- Needed: 200 a year, replaced whenever a clinic refits a hand prosthesis.
- It lies between a metal sleeve and the wearer's knuckle and carries the finger's reaction to the hand.
- Above it is the sleeve's flat floor, from 3.3 to 24.7 mm behind the finger's swing axis. The sleeve is 6.8 mm wide. The floor has that width back to 10.4 mm, then narrows to a tail 4.8 mm wide from 12.4 mm to its rear end. A window of 4 × 2 mm goes through its front part.
- At 3.2 mm the sleeve's jaw comes down in front of the floor. Near the swing axis it reaches 2.9 mm below the floor, and the end of the swing screw stands out 0.3 mm further.
- Screw ends may stand 0.2 mm out of the floor.
- In a full grip the sleeve presses down with 24 N. Average pressure on the skin should stay below 200 kPa.
- The knuckle is uneven, moves under the skin and sweats.

Pressure decides the outline. 24 N at less than 200 kPa needs at least 120 mm², so the pad is as long as the floor and as wide as the sleeve: 21.4 × 6.8 mm, about 143 mm² after rounding its corners. It keeps the full width to the rear end and stops 0.1 mm short of the jaw.

But felt alone would be pressed only where there is metal above it. The floor's narrow tail and its window leave about 111 mm², and 24 / 111 = 0.216 N/mm², or 216 kPa, which misses the limit by 8%. So the top 1 mm of the pad is a stiff backing of PA12 with the same outline, and the felt under it is 3 mm thick. The backing reaches 1 mm past each side of the tail and bridges the window. All 143 mm² of felt then bears, at 24 / 143 = 0.168 N/mm², or 168 kPa. Even with a modulus of only 1000 N/mm², the backing's free edge bends by just 0.168 × 1⁴ / (8 × 1000 × 1³ / 12) = 0.0003 mm.

Three grooves in the backing's top, 2 mm wide and 0.3 mm deep, clear the 0.2 mm screw ends. Two are for the screws at the front. The third runs along the middle of the tail, for the screw that sets the sleeve's length in any of four holes.

Felt follows an uneven knuckle and lets sweat out. With its backing it is 4 mm thick, and reaches 0.8 mm lower than the end of the swing screw. So the felt must be firm: if it gives more than 0.8 mm, about a quarter of its thickness, in a full grip, that screw can touch the skin. The chosen felt still has to be tried under 24 N. The corners have radii of 2 mm at the rear and 1 mm at the front, so they don't lift or dig in.

The felt is cut from flat 3 mm sheet with straight sides and needs no forming. The backing is printed and glued to it. A clinic can prise the pad off with a thin blade and glue on a new one.

CAD program (build123d, mm):

```python
"""Knuckle pad."""

import math
from build123d import *

def tan(degrees):
    return math.tan(math.radians(degrees))


SIDE_PLAY = 0.1
KNUCKLE_PAD_T = 4  # felt and backing together
PAD_BACKING_T = 1  # PA12; it spreads the load past the floor's narrow tail and over its window
GROOVE_W, GROOVE_DEPTH = 2, 0.3  # for the screw ends that stand out of the floor
SLEEVE_REAR = -24.7
SLEEVE_W = 6.8
JAW_REAR = -3.2
FLOOR_FRONT = JAW_REAR - SIDE_PLAY
LENGTH_HOLES = [-23.2 + k * 2.5 for k in range(4)]
NOSE_HOLES = [(-4.6, y) for y in (-1.8, 1.8)]


def rounded(corners):
    """A face through corners (x, y, radius); arcs may meet without a straight between them."""
    points = [Vector(x, y) for x, y, _ in corners]
    arcs = []
    for before, at, after, (_, _, radius) in zip(points[-1:] + points, points, points[1:] + points[:1], corners):
        back, on = (before - at).normalized(), (after - at).normalized()
        reach = radius / tan(back.get_angle(on) / 2)
        arcs.append((at + back * reach, at + on * reach, -back))
    edges = []
    for (start, end, heading), (next_start, _, _) in zip(arcs, arcs[1:] + arcs[:1]):
        if (end - start).length > 1e-6:
            edges.append(Edge.make_tangent_arc(start, heading, end))
        if (next_start - end).length > 1e-6:
            edges.append(Edge.make_line(end, next_start))
    face = Face(Wire(edges))
    return face if face.normal_at().Z > 0 else -face


def knuckle_pad_outline(thumb_side):
    return rounded([(SLEEVE_REAR, thumb_side, 2), (FLOOR_FRONT, thumb_side, 1), (FLOOR_FRONT, -SLEEVE_W / 2, 1), (SLEEVE_REAR, -SLEEVE_W / 2, 2)])


with BuildPart() as pad:  # under the whole of a sleeve's floor
    felt_t = KNUCKLE_PAD_T - PAD_BACKING_T
    extrude(knuckle_pad_outline(SLEEVE_W / 2), amount=felt_t)
    # The backing is glued to the felt, so both are drawn as one solid
    extrude(knuckle_pad_outline(SLEEVE_W / 2).moved(Pos(Z=felt_t)), amount=PAD_BACKING_T)
    with BuildSketch(Plane.XY.offset(KNUCKLE_PAD_T)):  # the grooves run out at the pad's ends
        SlotCenterPoint((SLEEVE_REAR, 0), (LENGTH_HOLES[-1], 0), GROOVE_W)
        for x, y in NOSE_HOLES:
            SlotCenterPoint((0, y), (x, y), GROOVE_W)
    extrude(amount=-GROOVE_DEPTH, mode=Mode.SUBTRACT)

result = pad.part
```
